A floor beam carries a tower with two heavy workpieces. Design its upright wall for one half of the beam; the halves are welded together at x = 0, where the floor is z = 0.

- The half ends at x = 1660, at an anchored foot.
- A 20 mm top plate lies with its underside at z = 260.
- Cross walls meet the inner face at x = 675 and x = 1652.
- Floor cables must pass through at x = 960, z = 90, with at least 140 x 100 mm free and no sharp corners.
- Right under the top plate the wall stays open from x = 257 to x = 498, down to z = 224.

The workshop floor may be hollow between the feet. Then a joined pair has to bridge 3320 mm with 20 kN at the middle. The same part should serve left and right, front and rear. Four for each machine, 40 a year.

A flat plate does all of this: 1660 x 260 mm, laser-cut from 15 mm S235, which welds without preheating. Without bends or countersinks it can be turned over, so one drawing serves all four places.

The bridging load sets the thickness. With 20 kN at the middle, each foot takes 10 kN. The weakest section is at x = 257, where a notch 241 mm wide and 36 mm deep begins in the top edge and leaves 224 mm of height. There the moment is 10 kN x 1403 mm = 14 kN m, and the plate alone has 15 x 224² / 6 = 125,000 mm³. That makes 112 MPa, under half of the yield strength, before the top plate helps.

The cable window is 160 x 120 mm with 20 mm corners. It spans z = 30 to 150, which leaves a continuous strip of 30 mm along the floor.

The model, in build123d:

```python
"""Beam web, drawn lying flat: its height above the floor, z in the brief, runs along y here, and its thickness along z."""

from build123d import *

BEAM_HALF = 1660
BEAM_TOP = 280
WEB = 15
SLAB = 20
WEB_WINDOW = (880, 1040, 30, 150)
WEB_SLOT = (257, 498, 224, 270)


def outline(corners, plane=Plane.XY):
    """A polygon through (x, y) or (x, y, corner radius)."""
    area = sum(a[0] * b[1] - a[1] * b[0] for a, b in zip(corners, [*corners[1:], corners[0]]))
    with BuildSketch(plane) as sketch:
        Polygon(*[c[:2] for c in corners[::1 if area > 0 else -1]], align=None)
        for corner in corners:
            if len(corner) > 2:
                fillet(sketch.vertices().sort_by_distance((*corner[:2], 0))[0], corner[2])
    return sketch.sketch


def oblong(x0, x1, y0, y1, radius=0):
    return [(x, y, radius) if radius else (x, y) for x, y in ((x0, y0), (x1, y0), (x1, y1), (x0, y1))]


def prism(corners, height, place=Location(), mode=Mode.ADD):
    extrude(outline(corners, Plane(place)), height, mode=mode)


def block(x0, x1, y0, y1, z0, z1, radius=0, mode=Mode.ADD):
    prism(oblong(x0, x1, y0, y1, radius), z1 - z0, Pos(0, 0, z0), mode)


with BuildPart() as piece:
    block(0, BEAM_HALF, 0, BEAM_TOP - SLAB, 0, WEB)
    block(*WEB_SLOT, 0, WEB, 8, Mode.SUBTRACT)
    block(*WEB_WINDOW, 0, WEB, 20, Mode.SUBTRACT)

result = piece.part
```
